This part joins a vacuum hose of 7 mm bore to the glass side port of a distillation adapter. The hose should leave at 45° to the port's axis, and the part must turn freely when its clamping cap is slack.

From the port's flat end, outward positive:

- The port's bore is 8.5 mm, with a 0.5 mm radius at its mouth, and runs inward from 0.
- A silicone ring, free size 11 × 7.5 × 1.5 mm, fills 0 to 1.2 mm when clamped. It must stay on this part when the cap comes off.
- The cap's shoulder presses at 3.2 mm, inside a pocket 12.1 mm across at that point. Its hole is 9.5 mm, its outer face is at 5.2 mm, and it is slipped on over the hose end.

Gas needs 3 mm clear throughout. The hose hangs with 10 N, and takes 45 N to push on and 60 N to pull off, with the part held in the hand. It meets water, ethanol and acetone vapour, and steam at 121 °C. Plan for 3,000 a year.

Solvent vapour and steam suit PP, and a bent, barbed tube with a flange is best injection moulded, between splits that part in the plane of the bend.

A spigot 8.1 mm across and 6 mm long centres the part in the port with 0.2 mm a side. Behind it a 7.8 mm seat holds the ring: the ring stretches over the spigot's lead-in and drops in. The flange, 11.8 by 2 mm, fills the space between ring and shoulder; a small flat on its rim takes the gate.

The 8 mm stem bends at 15 mm radius. Two straight core pins meet there, so each half of the bore tapers, from 3.8 mm at the bend to about 4.3 mm at the ends. Their tips follow the outer curve, which keeps 1.4 mm of wall and leaves 3.4 mm clear.

Two barbs with 8.5 mm crests stretch the hose by 22 percent and still pass the cap's hole. At the flange the hanging hose gives 10 × 32 / 47 = 7 MPa; creep under this lasting load is to be tested.

The part in OpenSCAD (millimetres):

```openscad
// Hose connection. Its origin is the corner where the axes of its two legs meet; +x points out of the port,
// whose flat end is at x = -17.2 when the ring is clamped.

$fn = 96;
eps = 0.01;

STEM_D = 8;
BEND_R = 15;
BEND_ANGLE = 45;
STEM_RUN = 16;  // from the sealing face to the corner
STEM_LEG = 25.5;  // from the corner to the tip
// for vacuum hose of bore 7
BARBS = 2;
BARB_D = 8.6;
BARB_ROOT = 6.2;
BARB_PITCH = 5.2;
BARB_BACK = 0.9;
RUNOUT = 3;  // the stem narrows to the barbs' root over this length
FLANGE_D = 11.8;
FLANGE_T = 2;
FLANGE_BLEND = 0.6;
GATE_FLAT = 0.25;  // on the flange's rim; it keeps the gate's scar off the cap's pocket
// it centres the connection in the side arm's bore
SPIGOT_D = 8.1;
SPIGOT_LENGTH = 6;
SPIGOT_LEAD_IN = 0.5;
SEAT_D = 7.8;  // for the gasket, behind the spigot
STEM_BORE = 3.8;
BORE_DRAFT = 0.6;
BEND_WALL = 1.4;
GASKET_T = 1.5;

// Turns z to an axis that points toward +x and falls by slope.
module falling(slope) {
    rotate([0, 90 + slope, 0]) children();
}

// The points of an arc of the given radius in the corner p between a and b.
function corner(a, p, b, radius, steps = 12) =
    let (
        u = (a - p) / norm(a - p),
        v = (b - p) / norm(b - p),
        half = acos(u * v) / 2,
        t = radius / tan(half),
        c = p + (u + v) / norm(u + v) * radius / sin(half),
        from = p + t * u - c,
        to = p + t * v - c,
        start = atan2(from[1], from[0]),
        turn = atan2(from[0] * to[1] - from[1] * to[0], from * to)
    )
    [for (i = [0:steps]) c + radius * [cos(start + turn * i / steps), sin(start + turn * i / steps)]];

function xy(p) = [p[0], p[1]];

// The profile closed along the axis.
function filled(profile) =
    concat([[0, profile[0][1]]], profile, [[0, profile[len(profile) - 1][1]]]);

// The solid of a closed profile of [r, z] or [r, z, corner radius] about z.
module turned(profile) {
    n = len(profile);
    rotate_extrude()
        polygon([
            for (i = [0:n - 1])
                let (p = profile[i])
                for (q = len(p) == 3
                        ? corner(xy(profile[(i + n - 1) % n]), xy(p), xy(profile[(i + 1) % n]), p[2])
                        : [p])
                    q
        ]);
}

// A round bar along the hose connection's bent axis, from run before the corner to leg past it.
module stem(d, run, leg) {
    tangent = BEND_R * tan(BEND_ANGLE / 2);
    falling(0)
        translate([0, 0, -run])
            cylinder(h = run - tangent + eps, d = d);
    translate([-tangent, 0, -BEND_R])
        rotate([90, 0, 0])
            rotate([0, 0, 90 - BEND_ANGLE])
                rotate_extrude(angle = BEND_ANGLE)
                    translate([BEND_R, 0])
                        circle(d = d);
    falling(BEND_ANGLE)
        translate([0, 0, tangent - eps])
            cylinder(h = leg - tangent + eps, d = d);
}

// Two straight, tapered bores that meet at the mitre; their outer sides follow the bend, so that the wall stays.
module bore_halves() {
    r = STEM_BORE / 2;
    slope = tan(BORE_DRAFT);
    run = STEM_RUN + SPIGOT_LENGTH;
    size = 2 * (run + STEM_LEG);
    intersection() {
        union() {
            intersection() {
                falling(0)
                    translate([0, 0, -run - eps])
                        cylinder(h = run + r + eps, r1 = r + slope * (run + eps), r2 = r - slope * r);
                falling(BEND_ANGLE / 2)
                    translate([0, 0, eps - size / 2])
                        cube(size, center = true);
            }
            intersection() {
                falling(BEND_ANGLE)
                    translate([0, 0, -r])
                        cylinder(h = r + STEM_LEG + eps, r1 = r - slope * r, r2 = r + slope * (STEM_LEG + eps));
                falling(BEND_ANGLE / 2)
                    translate([0, 0, size / 2])
                        cube(size, center = true);
            }
        }
        stem(STEM_D - 2 * BEND_WALL, run + 1, STEM_LEG + 1);
    }
}

module hose_connection_outside() {
    root = BARB_ROOT / 2;
    crest = BARB_D / 2;
    flange = FLANGE_D / 2;
    spigot = SPIGOT_D / 2;
    seat = SEAT_D / 2;
    first = STEM_LEG - BARBS * BARB_PITCH;
    barbs = [
        [STEM_D / 2, first - RUNOUT - eps],
        [STEM_D / 2, first - RUNOUT],
        [root, first],
        for (k = [0:BARBS - 1])
            each [
                [crest, first + k * BARB_PITCH + BARB_BACK, 0.3],
                [root, first + (k + 1) * BARB_PITCH]
            ]
    ];
    // the gasket is stretched over the spigot's lead-in and drops onto its seat; the flange blends into the stem
    foot = [
        [spigot - SPIGOT_LEAD_IN, -SPIGOT_LENGTH],
        [spigot, 2 * SPIGOT_LEAD_IN - SPIGOT_LENGTH],
        [spigot, -GASKET_T - 0.5],
        [seat, -GASKET_T - 0.1],
        [seat, 0, 0.2],
        [flange, 0],
        [flange, FLANGE_T, 0.2],
        [STEM_D / 2, FLANGE_T, FLANGE_BLEND],
        [STEM_D / 2, FLANGE_T + 1]
    ];
    difference() {
        union() {
            stem(STEM_D, STEM_RUN - FLANGE_T - 1 + eps, first - RUNOUT);
            falling(BEND_ANGLE) turned(filled(barbs));
            translate([-STEM_RUN, 0, 0]) falling(0) turned(filled(foot));
        }
        translate([-STEM_RUN - 1, -flange, flange - GATE_FLAT])
            cube([FLANGE_T + 2, FLANGE_D, GATE_FLAT + 1]);
    }
}

difference() {
    hose_connection_outside();
    bore_halves();
}
```
